Each suspension arm of a 2.2 t shuttle is a steel tube of 34 mm, bent to a V. This part joins the tube's closed end to a bolt-on ball joint. Datum: the middle of the arm's pivot line; x along that line, y outward.

1. Tube centre line: x = ±77 at y = 215, closing in an arc of 70 mm radius that crosses x = 0 at y = 281. The part lies on the tube.
2. Ball joint: centre at y = 340, housing 50 mm in diameter. Its flat tang has 11 mm screw holes at (0, 262) and (±22, 292), and 12 mm dowel holes at (±36, 240). Screws enter from the tang's side.
3. On lower arms, two lugs 8 mm thick for the coil-over are welded on at x = ±21, from y = 216 to 254. Together they bring 20 kN.
4. At the ball, braking puts 8 kN along x, and a pothole 14 kN that presses the tang toward the part.
5. 1,200 a year, exposed to road spray.

Coil-over and ball joint both bend this part, and braking tries to twist the joint round on it. I choose 12 mm plate of S355, laser-cut and welded to the tube.

**Bending.** Each lug brings 10 kN about 45 mm from the tube's line: 450 N m. A strip 80 mm wide has 80 × 12² / 6 = 1,920 mm³, so 234 MPa, under the steel's 355 MPa. The ball's 14 kN levers the tang over the outer edge, against its inner screw: 14 × 78 / 49 = 22 kN, 30 mm beyond the tube's line. Over 115 mm of width this makes about 240 MPa.

**Braking.** 8 kN acts 100 mm beyond the dowels. Over their 72 mm spacing this gives 11 kN each, and with the direct share about 12 kN, or 104 MPa of shear in a 12 mm pin.

The part stops at y = 311, 4 mm short of the housing. The dowel holes are drilled after welding, so that distortion does not move the ball joint. Then the arm is painted against road spray, all but the face under the ball joint: paint there would creep, and slacken the screws. The dowel and screw holes are plugged meanwhile, as paint in them would keep the dowels out and jam the threads.

CAD program (OpenSCAD, mm):

```openscad
// Wishbone plate. Two dowels carry the braking force; the ball joint's face is left bare of coat.
//
// z = 0 is the face on the tube, 17 mm from the pivot line; a lower arm's lugs are welded to it too. The ball joint's tang lies on z = 12.

$fn = 96;

ARM_PLATE = 12;
BALL_SCREWS = [[0, 262], [22, 292], [-22, 292]];
BALL_DOWELS = [[36, 240], [-36, 240]];

function unit(v) = v / norm(v);

// The tangent arc of radius r at corner p, between its neighbours, counterclockwise.
function arc(before, p, after, r) =
    let (
        a = unit(before - p),
        b = unit(after - p),
        half = acos(a * b) / 2,
        centre = p + unit(a + b) * r / sin(half),
        start = atan2(a[0], -a[1]),
        sweep = 180 - 2 * half,
        steps = ceil($fn * sweep / 360)
    )
    [for (i = [0 : steps]) centre + r * [cos(start + sweep * i / steps), sin(start + sweep * i / steps)]];

function point(c) = [c[0], c[1]];

// Straights and tangent arcs through corners [u, v, radius].
function path(corners) =
    let (n = len(corners))
    [for (k = [0 : n - 1])
        each arc(point(corners[(k + n - 1) % n]), point(corners[k]), point(corners[(k + 1) % n]), corners[k][2])];

// Corners for u > 0, continued by their mirror image.
function both_sides(half) =
    concat(half, [for (k = [len(half) - 1 : -1 : 0]) [-half[k][0], half[k][1], half[k][2]]]);

DOWEL_FIT = 0.02;  // reamed so much under in the piece that holds a dowel, and over in its mate

module discs(d, points) {
    for (p = points)
        translate(p) circle(d = d);
}

module outline() {
    difference() {
        polygon(path(both_sides([[80, 215, 8], [58, 282, 30], [34, 311, 8]])));
        discs(10, BALL_SCREWS);
        discs(12 - DOWEL_FIT, BALL_DOWELS);
    }
}

thickness = ARM_PLATE;

linear_extrude(height = thickness) outline();
```
